Eight keys, two displays and a rocker switch share a mixer's control panel, and this is the outer skin that users touch and wipe with 70% ethanol. From the panel's datum, x to the right, 10 mm snap domes lie at x 20, 87, 106.5 and 126, y ±8; their crowns stand 0.5 mm above the layer that the skin lies on and travel 0.4 mm at 3 N, while the whole key may need 5 N. Red windows of 36 x 22 mm, level with that layer, lie over 30 x 14 mm displays at (-8, 0) and (58.5, 0), and a 30 x 16 mm switch rim comes through at (-92, -14). The layer below is 282 x 65 mm with 4 mm corners, centred at (16, 0); 1,200 skins a year.

The film must let a dome click through it and add less than 2 N. Hard-coated polycarbonate of 0.254 mm is thin enough, and the coating faces the ethanol. I estimate about 1.1 N for the film, to be tested.

Each key is a pillow, 12 mm across its flat top and raised 0.5 mm. Its underside just meets the dome's crown, with no preload and no slack before the click. The pillows widen to 13 mm at the foot, which leaves 3 mm of flat film between the two rows for adhesive.

The pillows are drawn warm over a simple tool, and then the outline and openings are routed. The display openings are 30 x 14 mm, so the film overlaps each window by 3 to 4 mm and can be sealed to it all round. The switch opening is 31 x 17 mm, 0.5 mm clear of the rim.

The part in CadQuery (millimetres):

```python
"""Key overlay."""

import cadquery as cq

PANEL_X, PANEL_W, PANEL_H, PANEL_R = 16, 282, 65, 4
FILM = 0.254
KEY_COLUMNS, KEY_ROWS = (20, 87, 106.5, 126), (8, -8)
KEYS = [(x, y) for x in KEY_COLUMNS for y in KEY_ROWS]
KEY_D, KEY_RISE = 12, 0.5
DISPLAYS, DISPLAY_SIZE = [(-8, 0), (58.5, 0)], (30, 14)
ROCKER_AT = (-92, -14)
ROCKER_OPENING = (31, 17)


def rounded_plates(points, size, radius, t):
    return (
        cq.Workplane("XY")
        .pushPoints(points)
        .rect(*size)
        .extrude(t)
        .edges("|Z")
        .fillet(radius)
    )


def key_layer(t, window):
    """One layer of the membrane key panel, with its openings."""
    return (
        rounded_plates([(PANEL_X, 0)], (PANEL_W, PANEL_H), PANEL_R, t)
        .cut(rounded_plates(DISPLAYS, window, 1, t))
        .cut(rounded_plates([ROCKER_AT], ROCKER_OPENING, 1, t))
    )


def key_pillows(z):
    pillow = cq.Solid.makeCone(KEY_D / 2 + KEY_RISE, KEY_D / 2, KEY_RISE)
    return (
        cq.Workplane("XY", origin=(0, 0, z))
        .pushPoints(KEYS)
        .eachpoint(lambda loc: pillow.moved(loc))
    )


result = (
    key_layer(FILM, DISPLAY_SIZE)
    .union(key_pillows(FILM))
    .cut(key_pillows(0))
)
```
